Job: the outer face of a membrane keypad on a solvent-handling instrument, touched with gloves and wiped with isopropanol every day.

The keypad lies in a recess 183 × 100 and 1.5 deep. The layers already in it are 181 × 99 with 1.5 mm corners and 1.15 thick in all; the top one is adhesive. Sealant fills the groove round them up to that height. The film must not stand above the recess.

Under it are 18 openings, 9 mm square, each with a steel dome that snaps at 3 N after 0.25 travel. A key should take no more than 7 N in all. A display must be read through the film. A USB plug passes an opening with round ends, 11.5 × 7, centred 22 left of the keypad's centre and 42 above it.

One per instrument, 120 instruments a year.

Anything cut into this face would let isopropanol in, so the film runs unbroken over keys and display. The only hole is the one that the USB plug needs.

PET is clear, stands isopropanol and bends many times without cracking. At 0.15 mm it has to dip only 0.25 mm over a 9 mm opening; I estimate 1.5 to 2 N for that, so a key takes about 5 N with its dome. This is to be tested.

With the film on, the stack is 1.3 mm thick and lies 0.2 mm below the rim of the recess, which protects the edge from peeling. The outline follows the layers below, 181 × 99 mm with 1.5 mm corners, so the adhesive holds it right to the edge. It is laser-cut from flat sheet.

The model, in OpenSCAD:

```openscad
// Keypad film. One unbroken clear face over keys and display.

$fn = 96;

KEYPAD_W = 181;
KEYPAD_H = 99;
KEYPAD_R = 1.5;
FILM_T = 0.15;
USB_AT = [-22, 42];
USB_W = 11.5;
USB_H = 7;

module rounded_rectangle(w, h, r) {
    offset(r = r)
        square([w - 2 * r, h - 2 * r], center = true);
}

module slot(w, h) {
    hull()
        for (x = [-1, 1] * (w - h) / 2)
            translate([x, 0])
                circle(d = h);
}

module keypad_outline() {
    difference() {
        rounded_rectangle(KEYPAD_W, KEYPAD_H, KEYPAD_R);
        translate(USB_AT)
            slot(USB_W, USB_H);
    }
}

linear_extrude(height = FILM_T)
    keypad_outline();
```
